A flat spring-steel leaf, 60 mm wide and 3 thick, lies across the tail of a small robot and carries a caster 163 mm to each side of its middle. The leaf's underside must sit 8 mm above the floor plate, and this part fills that gap. Four M6 screws on a 26 x 40 mm pattern, the 26 along the leaf, pass through plate, part and leaf into a clamp of the same outline. Each caster should find a spring rate of about 35 N/mm, and with the robot at rest on the level the two together push up with at most 236 N. Air openings in the floor plate begin 38 mm to each side of the middle and must stay clear. Twenty a year are needed, for dry indoor use.

Its length along the leaf sets the spring rate, since the leaf bends only outside the clamped part. For 35 N/mm the free length must be (3 x 206,000 x 135 / 35)^(1/3) = 134 mm. From a caster at 163 mm that leaves about 30 mm to each side of the middle, so the seat is 60 long. This also stays 8 mm short of the air openings.

Across the leaf it is 60 mm too, to support the full width. I cut it by laser from 8 mm 6061-T6 plate, whose thickness is the height that is needed, so neither face has to be machined. Four 6.6 mm holes are drilled in a jig, and the corners are rounded to 3 mm.

The model, in CadQuery:

```python
"""Leaf seat."""

import cadquery as cq

CLEAR = {2.5: 2.9, 3: 3.4, 4: 4.5, 5: 5.5, 6: 6.6}
FLOOR_Z = 84
FLOOR_T = 8
FLOOR_TOP = FLOOR_Z + FLOOR_T
CASTER_H = 100
SPRING_W = 60
SADDLE_L = 60
CLAMP_PITCH = (26, 40)
SADDLE_T = CASTER_H - FLOOR_TOP

seat = (
    cq.Workplane("XY")
    .rect(SADDLE_L, SPRING_W)
    .extrude(SADDLE_T)
    .edges("|Z")
    .fillet(3)
    .faces(">Z")
    .workplane(origin=(0, 0, SADDLE_T))
    .rarray(*CLAMP_PITCH, 2, 2)
    .hole(CLEAR[6])
)

result = seat
```
